- Joins a tilting welding cradle to its drive. One per machine, 200 machines a year.
- Datum: the tilt axis, with the cradle's middle plane.
- Reducer output: 140 mm across, end face 264 mm from the middle plane, twelve M10 threads on a 110 mm circle, the first at 15°.
- Cradle, welded on at 246 mm: a deck 190 mm wide and 20 mm thick, its underside 80 mm above the axis; and two upright ribs, 8 mm thick, outer faces 93 mm to either side, from 18 mm below the axis up to the deck.
- The fixed upright's inner face is at 268 mm and must not be touched.
- Load: 720 N m steady, 1960 N m at peak, and about 1.5 kN of weight.
- It must run true with a second bearing at the cradle's other end.
- Weld spatter.

The disc has to offer the deck and ribs a broad weld and the reducer a true seat. A 20 mm plate of S235, 240 mm across, does both: at the deck's underside it is 179 mm wide, and at its top 133 mm.

The reducer's end sits in a recess, 140 mm across and 2 mm deep, which centres it. It is cut after welding, in line with the far end of the cradle, since the welds pull the disc. The outer face then runs 2 mm from the upright.

At peak, each M10 screw has to hold 1960 N m / (12 × 55 mm) = 3.0 kN by friction. The heads lie in counterbores 10 mm deep, flush with the inner face, with 8 mm of plate under them.

The disc is laser-cut and counterbored flat, before the cradle is welded round it. It is painted with the cradle, except in the recess and on the counterbores' floors: paint there would spoil the seat and the screws' grip.

CAD program (CadQuery, mm):

```python
"""Drive disc. z = 0 is its inner face, 246 mm from the cradle's middle plane; z runs outward along the tilt axis, to the reducer, and y points up."""

import math
import cadquery as cq

LEAD = 0.5
CLEAR = {3: 3.4, 4: 4.5, 5: 5.5, 6: 6.6, 8: 9, 10: 11, 16: 18, 20: 22}
RV80 = dict(carrier=140, output=dict(count=12, pcd=110, start=15))  # the sizes of its class, not of one maker's
DISC_D = 240
DISC_T = 20
DISC_SUNK = 10
DISC_PINS = [(-62, 50), (62, 50)]


def seat(d, mouth, floor):
    """A bore with a lead-in at its mouth."""
    way = math.copysign(1, floor - mouth)
    return (
        cq.Workplane("XZ")
        .polyline([(0, mouth), (d / 2 + LEAD, mouth), (d / 2, mouth + way * LEAD), (d / 2, floor), (0, floor)])
        .close()
        .revolve(360, (0, 0), (0, 1))
    )


output = RV80["output"]

result = (
    cq.Workplane("XY")
    .circle(DISC_D / 2)
    .extrude(DISC_T)
    .polarArray(output["pcd"] / 2, output["start"], 360, output["count"])
    .circle(CLEAR[10] / 2)
    .cutBlind(DISC_T)
    .pushPoints(DISC_PINS)
    .circle(9 / 2)
    .cutBlind(DISC_T)
    .cut(seat(RV80["carrier"], DISC_T, DISC_T - 2))
    .polarArray(output["pcd"] / 2, output["start"], 360, output["count"])
    .circle(18 / 2)
    .cutBlind(DISC_SUNK)
)
```
